In a fan's sweep gear this pin takes the drive from a worm wheel to an output gear, and the user lifts it to stop the sweep. Heights are from the wheel's mid-plane, in mm.

- Wheel: bore 12.24, from −5 to 5. It drives the pin through two 4 mm balls, pushed apart by a 3.6 mm spring, at height 2.5.
- Output gear: module 0.7, 63 teeth, shifted −0.3, axis 26.95 away, from −15.5 to −11.5. Needed ratio 4.5.
- Below: a fixed 4 mm axle up to −3.15, with a shoulder at −18.5.
- Above: a lid with a 12.24 bore, a stop at 12.5 and a 7 mm hole beyond.
- Knob: 6.6 mm socket, seated at 24, held by a 2.9 mm screw.
- Lift: 6 mm. Pushed down again, it must never jam on gear teeth.
- Assembly from above, through the wheel.
- Torque 0.19 Nm; greased; 300,000 a year.

A ratio of 4.5 to 63 teeth means a 14-tooth pinion, moulded in one with the pin in nylon. So few teeth are weak at the root, so they are shifted outward by 0.3 module. Their tips are still only 11.6 mm across and pass through the wheel's bore.

The pinion is 7.5 mm long for a gear 4 mm thick. Lifted by 6 mm, it still overlaps the gear by 1 mm, so the teeth never part and never have to find each other again. At 7 mm the pinion would end level with the gear's top at −11.5, and the barrel above it, which reaches 1.4 mm over the gear's teeth, would rub on them; the gear has 0.4 mm of end float besides. With 7.5 mm the barrel starts at −11 and clears the gear by 0.5 mm, and still by 0.1 mm when that has risen.

At 0.19 Nm a pinion tooth carries 0.19 / 0.0049 = 39 N; its life while the clutch slips is to be tested.

A 4.16 mm cross hole holds balls and spring. The axle's bore below and the screw's hole above each stop 1.4 mm short of it. The shoulder at 6.5 mm meets the lid after 6 mm of lift, and a 6.4 mm stem goes on to the knob.

The model, in FreeCAD:

```python
"""Clutch pin."""

from math import acos, cos, degrees, pi, radians, sin, tan

import FreeCAD as App
import Part
from FreeCAD import Vector

DRAFT = 0.6
PILOT_S = 2.3
MODULE = 0.7
PINION_TEETH = 14
SHIFT = 0.3
BACKLASH = 0.08
CLUTCH_D = 12
CLUTCH_SHOULDER = 6.5
CLUTCH_TOP = 24
STEM_D = 6.4
AXLE_D = 4
PINION_Z = -18.5
PINION_T = 7.5  # ends above the output gear, so that the barrel clears its teeth
BALL_D = 4
BALL_Z = 2.5
SLOPE = tan(radians(DRAFT))


def turned(*profile):
    """A solid of revolution about Z through (radius, z) corners."""
    corners = [Vector(r, 0, z) for r, z in profile]
    face = Part.Face(Part.makePolygon(corners + corners[:1]))
    return face.revolve(Vector(0, 0, 0), Vector(0, 0, 1), 360)


def boss(d, root, tip):
    """A drafted boss or core pin, d across at its tip."""
    return turned((0, root), (d / 2 + SLOPE * abs(tip - root), root), (d / 2, tip), (0, tip))


def pilot(d, mouth, floor):
    """A cored hole for a thread-forming screw, d across where the screw grips."""
    return boss(d - 2 * SLOPE * (abs(floor - mouth) - 4), mouth, floor)


def polar(r, angle):
    return Vector(r * cos(radians(angle)), r * sin(radians(angle)), 0)


def teeth(count, shift=0, backlash=BACKLASH):
    """The outline of an involute spur gear, 20 degrees."""
    pitch, pressure = MODULE * count / 2, radians(20)
    base, tip, root = pitch * cos(pressure), pitch + MODULE * (1 + shift), pitch - MODULE * (1.25 - shift)
    thick = MODULE * (pi / 2 + 2 * shift * tan(pressure)) - backlash
    half = lambda r: degrees(thick / 2 / pitch + tan(pressure) - pressure - tan(acos(base / r)) + acos(base / r))
    middle = (base + tip) / 2
    outline = []
    for k in range(count):
        at = k * 360 / count
        following = (k + 1) * 360 / count
        rise = [polar(r, at - half(r)) for r in (base, middle, tip)]
        fall = [polar(r, at + half(r)) for r in (tip, middle, base)]
        foot = polar(root, at + half(base))
        outline += [
            Part.LineSegment(polar(root, at - half(base)), rise[0]),
            Part.Arc(*rise),
            Part.LineSegment(rise[-1], fall[0]),
            Part.Arc(*fall),
            Part.LineSegment(fall[-1], foot),
            Part.LineSegment(foot, polar(root, following - half(base))),
        ]
    return Part.Wire([curve.toShape() for curve in outline])


pinion = Part.Face(teeth(PINION_TEETH, SHIFT)).extrude(Vector(0, 0, PINION_T))
pinion = pinion.translated(Vector(0, 0, PINION_Z))
clutch = turned(
    (0, PINION_Z + PINION_T),
    (CLUTCH_D / 2 - 0.2, PINION_Z + PINION_T),
    (CLUTCH_D / 2, BALL_Z),
    (CLUTCH_D / 2 - 0.05, CLUTCH_SHOULDER),
    (0, CLUTCH_SHOULDER),
)
ball_holes = [
    Part.makeCylinder(BALL_D / 2 + 0.08, CLUTCH_D, Vector(0, 0, BALL_Z), Vector(side, 0, 0))
    for side in (-1, 1)
]

pin = (
    pinion.fuse(clutch)
    .fuse(boss(STEM_D, CLUTCH_SHOULDER, CLUTCH_TOP))
    .cut(boss(AXLE_D + 0.25, PINION_Z, BALL_Z - 3.5))
    .cut(pilot(PILOT_S, CLUTCH_TOP, BALL_Z + 3.5))
    .cut(ball_holes)
)

result = pin
Part.show(result)
```
